Inside a submerged pump, a magnet rotor turns at 3,000 rpm in a closed well flooded with sea water. This part closes the well's mouth and carries the front bearing. Take the well's front face as datum. The well is 30 mm across inside. The ceramic bearing is 12 mm across and 8 mm long, for a 6 mm shaft, with an O-ring round it; its rear end lies 7 mm behind the datum. The pump casing fits over the front with an 84 mm bore and has a ledge of 82 mm bore 3.1 mm ahead of the datum; the wheel starts at 4.6 mm. Water must enter the well to flush the bearings. The part is pulled out by hand for cleaning and must neither turn nor rattle. Quantity: 300 a year.

The bearing must run true to the well, so everything that locates it is turned from PVC rod in one chucking. A 29.8 mm spigot enters the well by 7 mm. An O-ring of 2 mm cord in its groove is squeezed by 20%; it centres the plate and keeps it from turning, yet lets go to a pull.

The bearing's seat is 12.1 mm across and 8 mm deep. In front of it 1.8 mm of plate remains, with an 8 mm hole for the shaft, and this shoulder stops the bearing.

The rim is 83.6 mm across and 2.8 mm thick. The casing's ledge overlaps it by 0.8 mm, so it is shut in with 0.3 mm to spare and needs no screws. Three 3 mm holes on a 10 mm radius let the flushing water in.

The part in OpenSCAD (millimetres):

```openscad
// Bearing plate.

$fn = 192;

GLUE = 0.1;
BREAK = 0.5;
THIN_GROOVE_W = 2.65;
SEAT_R = 42;
WELL_R = 15;
BUSH_D = 12;
BUSH_L = 8;
SHAFT_D = 6;
BUSH_SEAT = BUSH_D + GLUE;
BEARING_T = 2.8;
BEARING_SPIGOT = 7;
FLUSH_D = 3;
FLUSH_CIRCLE = 10;
FLUSH_HOLES = 3;
BEARING_GROOVE_D = 26.8;

spigot = 2 * (WELL_R - GLUE);
eps = 0.01;

module tube(d, wall, length) {
    difference() {
        cylinder(h = length, d = d);
        translate([0, 0, -eps])
            cylinder(h = length + 2 * eps, r = d / 2 - wall);
    }
}

module plate() {
    rotate_extrude()
        polygon([
            [0, -BEARING_SPIGOT],
            [spigot / 2 - BREAK, -BEARING_SPIGOT],
            [spigot / 2, -BEARING_SPIGOT + BREAK],
            [spigot / 2, 0],
            [SEAT_R - 2 * GLUE, 0],
            [SEAT_R - 2 * GLUE, BEARING_T],
            [0, BEARING_T]
        ]);
}

module through_hole(d) {
    translate([0, 0, -BEARING_SPIGOT - eps])
        cylinder(h = BEARING_SPIGOT + BEARING_T + 2 * eps, d = d);
}

module bush_seat() {
    translate([0, 0, -BEARING_SPIGOT - eps]) {
        cylinder(h = BUSH_L + eps, d = BUSH_SEAT);
        cylinder(h = BREAK + eps, r1 = BUSH_SEAT / 2 + BREAK + eps, r2 = BUSH_SEAT / 2);
    }
}

difference() {
    plate();
    through_hole(SHAFT_D + 2);
    bush_seat();

    // an O-ring centres the plate and keeps it from turning
    translate([0, 0, -(BEARING_SPIGOT + THIN_GROOVE_W) / 2])
        tube(spigot + 2 * eps, (spigot - BEARING_GROOVE_D) / 2 + eps, THIN_GROOVE_W);

    // water enters the well here and leaves by the hollow shaft
    for (i = [0 : FLUSH_HOLES - 1])
        rotate([0, 0, i * 360 / FLUSH_HOLES])
            translate([FLUSH_CIRCLE, 0, 0])
                through_hole(FLUSH_D);
}
```
